- Carries the controller board and braking resistor in a robot's base, and closes the base's rear opening.
- Datum: base axis and underside; x forward, z up.
- Base: cavity x -83 to 47, y ±50; four lugs with M3 threads, faces at z = 5, at x = -62 and 26, y = ±44, reached from below. A bench plate closes z = 0.
- Rear opening: 83 wide, 42.5 high, x = -86 to -78.
- Board: 120 x 76, rear edge x = -82, underside z = 19, on 14 mm M2.5 standoffs with 4 mm studs at x = -56 and 22, y = ±33.
- Openings needed to pass the connectors and their plugs, play included, from z = 20 (centre y, width x height): -33.9, 9.5 x 19; -18.4, 17 x 15; 15.5, 46.3 x 13.
- Resistor: 65 x 40, M2.5 holes at x = -44 and 14, y = 0; pulses up to 200 W.
- Dry indoor air; 1,500 a year.

The tray has to be a floor and a rear panel at once, so I make it as one L from 2 mm 5052 sheet, laser cut and bent once. 5052 takes the 2 mm inside radius, and aluminium spreads the resistor's heat.

The floor lies at z = 3 to 5, against the lugs. The 3 mm below it takes the M2.5 nuts and the heads of the fixing screws. It is 96 mm wide, which leaves 2 mm to the cavity on each side, and narrows to 82 mm at the bend so that the panel enters the rear opening with 0.5 mm a side.

The panel rises to z = 42. Its three windows are cut to pass the plugs as well as the sockets. The strips between them are 2.25 mm wide, and 3 mm remains above the tallest. All holes are cut in the flat, so only the bend and deburring follow.

The part in CadQuery (millimetres):

```python
"""Controller tray."""

import cadquery as cq

CLEAR = {2: 2.4, 2.5: 2.9, 3: 3.4, 4: 4.5, 5: 5.5, 6: 6.6, 8: 9}
BOARD_HOLE = 2.7
POST_L = 14
TRAY_T, TRAY_Z, TRAY_FRONT, TRAY_BACK, TRAY_W, PANEL_W, PANEL_H, TRAY_BEND = 2, 3, 44, -84.5, 96, 82, 42, 2
TRAY_SCREWS = [(x, y) for x in (-62, 26) for y in (-44, 44)]
MAIN_Z = TRAY_Z + TRAY_T + POST_L
MAIN_POSTS = [(x, y) for x in (-56, 22) for y in (-33, 33)]
RESISTOR_X = -15
RESISTOR_HOLES = 58
PORTS = {"power": (-33.9, 9.5, 19), "ethernet": (-18.4, 17, 15), "terminals": (15.5, 46.3, 13)}  # y, width, height; each passes its plug
TRAY_FOLD = TRAY_BACK + TRAY_T + TRAY_BEND
RESISTOR_SCREWS = [(RESISTOR_X + side * RESISTOR_HOLES / 2, 0) for side in (-1, 1)]


def tray_floor():
    length = TRAY_FRONT - TRAY_FOLD
    tongue = cq.Workplane(origin=(TRAY_FOLD, 0, TRAY_Z)).box(
        length, PANEL_W, TRAY_T, centered=(False, True, False)
    )
    return (
        cq.Workplane(origin=(TRAY_FOLD + 6, 0, TRAY_Z))
        .box(length - 6, TRAY_W, TRAY_T, centered=(False, True, False))
        .edges("|Z")
        .fillet(6)
        .union(tongue)
        .faces(">Z")
        .workplane(origin=(0, 0, 0))
        .pushPoints(TRAY_SCREWS)
        .hole(CLEAR[3])
        .faces(">Z")
        .workplane(origin=(0, 0, 0))
        .pushPoints(MAIN_POSTS + RESISTOR_SCREWS)
        .hole(BOARD_HOLE)
    )


def tray_bend():
    axis = TRAY_T / 2 + TRAY_BEND
    return (
        cq.Workplane("YZ", origin=(TRAY_FOLD, 0, TRAY_Z + TRAY_T / 2))
        .rect(PANEL_W, TRAY_T)
        .revolve(90, (0, axis, 0), (1, axis, 0))
    )


def tray_panel():
    """The upright leg."""
    bottom = TRAY_Z + TRAY_T + TRAY_BEND
    panel = (
        cq.Workplane(origin=(TRAY_BACK, 0, bottom))
        .box(TRAY_T, PANEL_W, PANEL_H - bottom, centered=(False, True, False))
        .faces(">Z")
        .edges("|X")
        .fillet(3)
    )
    for y, width, height in PORTS.values():
        port = cq.Workplane(origin=(TRAY_BACK + TRAY_T / 2, y, MAIN_Z + 1)).box(
            2 * TRAY_T, width, height, centered=(True, True, False)
        )
        panel = panel.cut(port)
    return panel


result = tray_floor().union(tray_bend()).union(tray_panel())
```
